Please design the driven gear that turns a hollow shaft in a robot's wrist; that shaft tilts the tool.

The driving pinion has 17 teeth of module 2, 20° pressure angle, 18 mm wide. Its axis is 82 mm from yours, and it gives 25 N m at peak in both directions. The hollow shaft has an 18 mm bore and an external involute spline of module 0.5 with 53 teeth, whose tips are ground to 27.5 mm. A spacer on one side and a retaining ring on the other hold the gear, 18 mm apart. Beyond them, other parts begin 4 mm from each face.

The gear must run true and have no play on the shaft, since any play shows at the tool. It runs in oil and is fitted once, on the bench. Output is 3,000 robots a year, each with one.

For an 82 mm centre distance at module 2 the gear needs 82 − 17 = 65 teeth. It is a plain disc, 134 mm over the tips and 18 mm wide, which fills the space between spacer and ring. There is no room for a longer hub, and none is needed. Peak torque is 25 × 65/17 = 96 N m, which puts only about 10 MPa on the spline flanks if all 53 teeth bear.

Play is removed at the spline's tips. The bore's grooves are 0.03 mm smaller across than the ground 27.5 mm, so the gear centres and grips there. Warmed to 180 °C the bore grows by about 0.05 mm, and the gear slides on without a press. Chamfers of 1.2 mm on both sides open wider than the spline and guide it in.

This grip has to carry the peak torque alone, as the flanks have 0.02 mm of play. It presses with about 49 MPa on average, which at a friction of 0.12 holds about 120 N m, more than the 96 N m peak. A lighter grip of 0.014 mm would go on at 150 °C, but would hold only some 60 N m, and at the peak the gear would shift to and fro on the shaft by the play of the flanks.

The material is 42CrMo4. The blank is turned, the outer teeth are hobbed and hardened, and the bore is splined to match the shaft.

The model, in CadQuery:

```python
"""A5 wheel."""

import math
import cadquery as cq

SPLINE_GRIP = 0.015  # a side, on the ground tips of the A5 tube's spline: it holds the peak torque by friction
PRESSURE_ANGLE, BACKLASH = 20, 0.12
TUBE_MODULE = 0.5
WHEEL_SPLINE = 53
TUBE_SPLINE_PLAY = 0.01
SPUR_MODULE = 2
WRIST_WHEEL = 65
WHEEL_W = 18


def polar(r, angle):
    return r * math.cos(math.radians(angle)), r * math.sin(math.radians(angle))


def flank(module, teeth, backlash=BACKLASH):
    """Radius and half angle of an involute tooth, from its root to its tip."""
    pitch = module * teeth / 2
    base, root, tip = pitch * math.cos(math.radians(PRESSURE_ANGLE)), pitch - 1.25 * module, pitch + module

    def involute(r):
        a = math.acos(base / r)
        return math.tan(a) - a

    half = (module * math.pi / 2 - backlash) / (2 * pitch) + involute(pitch)
    radii = [root + (tip - root) * f for f in (0, 0.4, 1)]
    return [(r, math.degrees(half - involute(r))) for r in radii]


def gear(module, teeth):
    """The outline of a spur gear, with a tooth on +x."""
    steps = flank(module, teeth)
    outline = cq.Workplane("XY")
    for k in range(teeth):
        rise, fall = ([polar(r, k * 360 / teeth + way * a) for r, a in steps] for way in (-1, 1))
        outline = outline.lineTo(*rise[0]) if k else outline.moveTo(*rise[0])
        outline = outline.threePointArc(rise[1], rise[2]).lineTo(*fall[2]).threePointArc(fall[1], fall[0])
    return outline.close()


def tube_hub_r(teeth):
    return TUBE_MODULE * (teeth - 1.6) / 2


def tube_hub_outline(teeth):
    """The corners of the spline in a hub on the A5 tube."""
    root, middle, tip = flank(TUBE_MODULE, teeth, -TUBE_SPLINE_PLAY)
    steps = [(tube_hub_r(teeth), root[1]), middle, (tip[0] - SPLINE_GRIP, tip[1])]
    return [polar(r, k * 360 / teeth + way * a) for k in range(teeth) for way in (-1, 1) for r, a in steps[::-way]]


BORE = tube_hub_r(WHEEL_SPLINE) - 0.1  # radius before it is splined; its grooves are 0.03 tight on the shaft, and it slides on at 180 C
LEAD = 1.2

# the bore with its lead-in chamfers
bore = (
    cq.Workplane("XZ")
    .polyline([
        (0, 0),
        (BORE + LEAD, 0),
        (BORE, LEAD),
        (BORE, WHEEL_W - LEAD),
        (BORE + LEAD, WHEEL_W),
        (0, WHEEL_W),
    ])
    .close()
    .revolve(360, (0, 0), (0, 1))
)
spline = cq.Workplane("XY").polyline(tube_hub_outline(WHEEL_SPLINE)).close().extrude(WHEEL_W)

wheel = gear(SPUR_MODULE, WRIST_WHEEL).extrude(WHEEL_W).cut(bore).cut(spline)

result = wheel
```
